A technician lifts a rack door off by drawing back a sprung hinge pin with one finger. Along the pin's axis, measured from the door's end edge, the bush outside has a 6.2 mm bore. It runs from 0 to 5.2 mm out at the lower hinge and from 1.5 to 6.7 mm at the upper. Inside, the pin passes 6.4 mm holes in the door's end, 3.2 mm thick, and in two guide walls at 16 to 17.5 mm and 60.5 to 62 mm. The spring stands against the second wall and pushes outward on a loose washer, whose outer face lies 19.5 mm in. The pin must stop by itself at both ends of its travel, and its tip must disappear into the door when drawn. It takes 110 N sideways at the bush and a finger pull of 21 N. The rooms are dry; 12,000 are needed a year.

Rod of 6 mm C45, bent to an L, makes pin and finger grip in one piece. The tip stands 9 mm out, enough to fill either bush behind its 1 mm chamfer, and 10 mm of travel brings it 1 mm inside the door.

Two 2 mm holes, 14 and 27.5 mm from the tip, take spring pins on either side of the first guide wall. The inner one carries the washer and stops the pin going out; the outer one stops it coming in. The side load bends the rod most at the door's end, but the outer cross hole is the weak section: about 490 N·mm on 9.2 mm³ gives 53 MPa, which is low for this steel.

The straight part is 74 mm long, so the bend starts 3 mm beyond the second wall and never jams in it. The bend's 12 mm centre-line radius is two diameters. A 14 mm straight end gives the finger its hold, and zinc plating protects the sliding surface.

The part in OpenSCAD (millimetres):

```openscad
// Hinge pin. Its tip on z = 0, the finger grip toward -x.

$fn = 96;

PIN_D = 6;
PIN_OUT = 9;
PIN_STROKE = 10;
PIN_SHANK = 74;
PIN_R = 12;
PIN_GRIP = 14;
PIN_CHAMFER = 1;
GUIDE_FROM = 16;
GUIDE_T = 1.5;
CROSS_D = 2;
CROSS_L = 10;
CROSS_AT = [GUIDE_FROM - PIN_STROKE - CROSS_D / 2, GUIDE_FROM + GUIDE_T + CROSS_D / 2];  // inner stop, spring seat

knee = PIN_SHANK + PIN_R;
eps = 0.01;

// Straight length of the pin, chamfered at its end on z = 0.
module leg(length) {
    rotate_extrude()
        polygon([
            [0, 0],
            [PIN_D / 2 - PIN_CHAMFER, 0],
            [PIN_D / 2, PIN_CHAMFER],
            [PIN_D / 2, length],
            [0, length]
        ]);
}

module bend() {
    translate([-PIN_R, 0, PIN_SHANK])
        rotate([90, 0, 0])
            rotate_extrude(angle = 90)
                translate([PIN_R, 0])
                    circle(d = PIN_D);
}

module pin() {
    leg(PIN_SHANK + eps);
    bend();
    translate([-PIN_R - PIN_GRIP, 0, knee])
        rotate([0, 90, 0])
            leg(PIN_GRIP + eps);
}

module cross_holes() {
    for (s = CROSS_AT)
        translate([0, 0, PIN_OUT + s])
            rotate([0, 90, 0])
                cylinder(d = CROSS_D, h = CROSS_L, center = true);
}

difference() {
    pin();
    cross_holes();
}
```
